The folding arm of a farm drone is locked by a threaded sleeve that a user unscrews by hand. Something on the arm must stop the loose sleeve before it leaves its thread.

Datum: the fold's axis, distances along the arm.
- The arm is a round aluminium tube, 25 mm outside, with a 1 mm wall.
- The sleeve's outer end lies at 55 mm when locked. Its thread runs out after 25 mm of travel; 24 mm is wanted.
- At that end the sleeve has an internal thread of 31 mm with 3 mm pitch, and is 35 mm outside.
- Load: a sleeve spun or pushed by hand.
- No hole may be made in the tube here, and the part must come off for repairs.
- Outdoors, with dust and dew; 6,000 a year.

With no hole allowed, the part has to grip the tube, so I make it a slit ring that one screw draws shut. PA6 is tough enough to flex at every removal, and injection moulding gives ring, ears and screw hole together.

The ring is 10 mm wide with a 2.2 mm wall. Set with its near face at 79 mm, it stops the sleeve after 24 mm, with 1 mm of overlap left in the thread.

At 29.4 mm across, the ring alone would meet only the crests of the sleeve's thread. The ears stop its rim: they reach 22.5 mm from the tube's axis, past the rim's 17.5 mm.

The slit is 1.6 mm wide. A 2.9 mm tapping screw passes one ear freely and bites in the other, which has a boss for more thread. The mould parts at mid-width, and the bore opens by 0.6° toward both ends.

The part in CadQuery (millimetres):

```python
"""Stop ring. The origin is the middle of its width, on the tube's axis and 84 mm from the fold's axis; z runs along the tube, and the ears point to -y."""

import math
import cadquery as cq

DRAFT = 1
BORE_DRAFT = 0.6
PILOT = 2.3
ARM_D = 25
CLIP_W, CLIP_WALL = 10, 2.2
CLAMP_SCREW_Z, SLIT, CLIP_EARS = -18.5, 1.6, (-3, 7)


def tan(degrees):
    return math.tan(math.radians(degrees))


def ears(end):
    """A block with rounded upright edges; draft narrows it toward its end."""
    x0, x1, y0, y1 = CLIP_EARS[0], 4, CLAMP_SCREW_Z - 4, -ARM_D / 2
    d = end * tan(DRAFT)
    near = cq.Sketch().rect(x1 - x0, y1 - y0).vertices().fillet(1)
    far = cq.Sketch().rect(x1 - x0 - 2 * d, y1 - y0 - 2 * d).vertices().fillet(1 - d)
    return (
        cq.Workplane("XY", origin=((x0 + x1) / 2, (y0 + y1) / 2, 0))
        .placeSketch(near, far.moved(cq.Location(cq.Vector(0, 0, end))))
        .loft(ruled=True)
    )


def arm_ring():
    """A slit ring that one screw draws shut on the arm."""
    end = CLIP_W / 2
    d = end * tan(DRAFT)
    bore = cq.Workplane("XY").circle(ARM_D / 2).extrude(end, taper=-0.6)
    slit = (
        cq.Workplane("XZ")
        .polyline([(-SLIT / 2, 0), (SLIT / 2, 0), (SLIT / 2 + d, end), (-SLIT / 2 - d, end)])
        .close()
        .extrude(ARM_D)
    )
    half = (
        cq.Workplane("XY")
        .circle(ARM_D / 2 + CLIP_WALL)
        .extrude(end, taper=DRAFT)
        .union(ears(end))
        .cut(bore)
        .cut(slit)
    )

    screw = cq.Workplane("YZ", origin=(0, CLAMP_SCREW_Z, 0))
    boss = screw.workplane(offset=2).circle(3).extrude(CLIP_EARS[1] - 2)
    clearance = screw.workplane(offset=CLIP_EARS[0]).circle(3.1 / 2).extrude(-CLIP_EARS[0])
    pilot = screw.circle(PILOT / 2).extrude(CLIP_EARS[1] + 1, taper=BORE_DRAFT)
    return half.mirror("XY", union=True).union(boss).cut(clearance).cut(pilot)


result = arm_ring()
```
